- Holds a console's ear clear of the rack screws, and takes the ear's M4 screw from the front.
- Datum: the front face of a 2 mm steel plate, at the centre of its 6.5 mm hole. The standoff is fixed there for good.
- Behind the plate is a 1.2 mm flange with an 8.5 mm hole on the same centre, then the rack post. Nothing may touch the post.
- Rack screw heads sit on the plate 15.875 mm above and below the centre. They are 12 mm across and up to 6 mm high with washers.
- Pull: 100 N forward. It must not turn when the M4 screw is tightened.
- Indoors, black, with an earth path through the thread.
- Two per kit, 4,000 a year.

Turned from mild steel S235 bar in one set-up, since everything is round about one axis.

The body is 8 mm high, 2 mm more than the tallest screw head, and 11 mm across, which leaves 15.875 - 6 - 5.5 = 4.4 mm to the heads. The M4 thread runs through all 8 mm, two diameters. The front edge has a 0.5 mm chamfer.

The spigot is 6.55 mm across and knurled, so it bites into the 6.5 mm hole and resists turning. A 5 mm bore makes it hollow, so that its end can be flared to 8 mm behind the plate. The rim is 0.6 mm thick and disappears in the flange's 1.2 mm hole. The spigot's wall has 14 mm² of section, so 100 N gives only 7 MPa. The program shows the spigot as flared. It is turned straight and 3.3 mm long, since the rim's 18.4 mm³ takes 1.3 mm of that wall beyond the 2 mm plate.

It is coated once fixed, with the thread masked for the earth path.

CAD program (FreeCAD, mm):

```python
"""Standoff. Its shoulder is at z = 0; the hollow spigot below is flared behind the 2 mm steel plate."""

import FreeCAD as App
import Part
from FreeCAD import Vector

PLATE_T = 2
STANDOFF_D, STANDOFF_H, STANDOFF_EDGE, THREAD_D = 11, 8, 0.5, 4
SPIGOT_D = 6.55
SPIGOT_BORE = 5
RIM_D = 8
RIM_H = 0.6
spigot_l = PLATE_T + RIM_H
flared = True

standoff = Part.makeCylinder(STANDOFF_D / 2, STANDOFF_H)
top_edges = [e for e in standoff.Edges if e.BoundBox.ZMin > STANDOFF_H - 0.01]
standoff = standoff.makeChamfer(STANDOFF_EDGE, top_edges)
standoff = standoff.cut(Part.makeCylinder(THREAD_D / 2, STANDOFF_H))

spigot_end = Vector(0, 0, -spigot_l)
spigot = Part.makeCylinder(SPIGOT_D / 2, spigot_l, spigot_end)
if flared:
    rim = Part.makeCylinder(RIM_D / 2, RIM_H, spigot_end)
    spigot = spigot.fuse(rim)
spigot = spigot.cut(Part.makeCylinder(SPIGOT_BORE / 2, spigot_l, spigot_end))

result = standoff.fuse(spigot).removeSplitter()
Part.show(result)
```
